- The two halves of a drone's plastic body meet edge to edge along the top. This piece backs that seam from inside and keeps the edges flush.
- Datum: y runs aft and z up. The skin is 1 mm ASA. Its outer face on the seam is at z 293 at y 0, z 292 at y 100 and z 284 at y 200; it is almost flat near the seam.
- In front, a latch block ends at y −22. Behind, a cross frame begins at y 250.
- A 5 mm hole for an aerial lead passes the skin 12 mm left of the seam, at y 124, and must stay open.
- Twist from the tail puts about 35 N of lengthwise shear on this stretch of seam.
- The body stands in hot sun. 60 needed a year.

A butt seam in 1 mm skin has almost no glue area, so the strip adds a lap on each side. It is 14 mm wide, 7 mm for each half. Over 265 mm the shear is 35 / (7 × 265) = 0.02 MPa, so width for handling and alignment governs, not strength.

I print it in ASA, the skin's own material, so both grow alike in the sun. Printing also gives the lengthwise curve of the back directly; a flat strip would have to be held bent while the glue sets.

It is 0.9 mm thick and follows the skin's inner face with a nominal 0.05 mm gap. It runs from y −15 to y 250, less 0.15 mm at each end, clear of the latch block and up to the frame. Its edge passes the aerial hole with 2.5 mm to spare.

The part in CadQuery (millimetres):

```python
"""Front back strip."""

import math
import cadquery as cq

HULL_SKIN = 1.0
BOND = 0.15  # glue line
HULL = [
    (-463, 0, 156, 156, 2.3),
    (-440, 49, 127, 185, 2.3),
    (-390, 77, 113, 212, 2.3),
    (-300, 97, 99, 249, 2.3),
    (-200, 103, 89, 273, 2.3),
    (-100, 103, 82, 286, 2.3),
    (0, 100, 79, 293, 2.3),
    (100, 96, 82, 292, 2.3),
    (200, 90, 92, 284, 2.3),
    (320, 78, 116, 274, 2.3),
    (450, 62, 147, 267, 2.3),
    (600, 43, 184, 263, 2.25),
    (720, 33, 202, 263, 2.1),
    (790, 27, 211.5, 264.5, 2.0),
    (848, 25, 215, 265, 2.0),
    (900, 25, 215, 265, 2.0),
]
NOSE_Y = HULL[0][0]
STRIP = (14, 0.9)
MAIN_FRAME_Y = -45
REAR_FRAME_Y = 250


def between(rows, at):
    """The row at this value of the first column, on a smooth curve through the rows."""
    k = min(max(sum(row[0] <= at for row in rows) - 1, 0), len(rows) - 2)

    def rate(i, column):
        if i in (0, len(rows) - 1):
            a, b = (rows[0], rows[1]) if i == 0 else (rows[-2], rows[-1])
            return (b[column] - a[column]) / (b[0] - a[0])
        a, b, c = rows[i - 1:i + 2]
        before, after = b[0] - a[0], c[0] - b[0]
        return ((b[column] - a[column]) / before * after + (c[column] - b[column]) / after * before) / (before + after)

    step = rows[k + 1][0] - rows[k][0]
    t = (at - rows[k][0]) / step
    return [(1 + 2 * t) * (1 - t) ** 2 * rows[k][c] + t * t * (3 - 2 * t) * rows[k + 1][c] + step * t * (1 - t) * ((1 - t) * rate(k, c) - t * rate(k + 1,
        c)) for c in range(1, len(rows[0]))]


def hull_rows(inset):
    """The hull's rows, moved inward; they run by the root of the distance from the nose, which rounds it."""
    rows = [(0, *HULL[0][1:])]
    for y, *sizes, full in HULL[1:]:
        if inset:
            slopes = [(b - a) / 2 for a, b in zip(hull_size(y - 1), hull_size(y + 1))]
            sizes = [size + way * inset * math.hypot(1, slope) for size, way, slope in zip(sizes, (-1, 1, -1), slopes)]
        rows.append((math.sqrt(y - NOSE_Y - inset), *sizes, full))
    return rows


def hull_size(y, inset=0):
    return between(hull_rows(inset), math.sqrt(y - NOSE_Y - inset))


def hull_z(x, y, inset=0, side=1):
    """Height of the hull's back (side 1) or belly (side -1)."""
    half, z0, z1, full = hull_size(y, inset)
    return (z0 + z1) / 2 + side * (z1 - z0) / 2 * (1 - abs(x / half) ** full) ** (1 / full)


def smooth(points):
    return cq.Edge.makeSpline(points, parameters=[float(k) for k in range(len(points))])


def steps(a, b, count):
    return [a + (b - a) * k / count for k in range(count + 1)]


def lining(y0, y1, width, thick, side, under):
    """A strip that lies inside the seam along the back (side 1) or the belly (-1)."""
    def section(y):
        outer, inner = ([cq.Vector(x, y, hull_z(x, y, inset, side)) for x in steps(-width / 2, width / 2, 4)] for inset in (under, under + thick))
        return cq.Wire.assembleEdges([smooth(outer), cq.Edge.makeLine(outer[-1], inner[-1]), smooth(inner[::-1]), cq.Edge.makeLine(inner[0], outer[0])])

    return cq.Solid.makeLoft([section(y) for y in steps(y0, y1, 8)])


y0 = MAIN_FRAME_Y + 30
y1 = REAR_FRAME_Y
side = 1

strip = lining(y0 + BOND, y1 - BOND, *STRIP, side, HULL_SKIN + BOND / 3)  # 0.05 under the skin; each half is formed on a mould, whose draft widens this gap toward the seam

result = cq.Workplane(obj=strip)
```
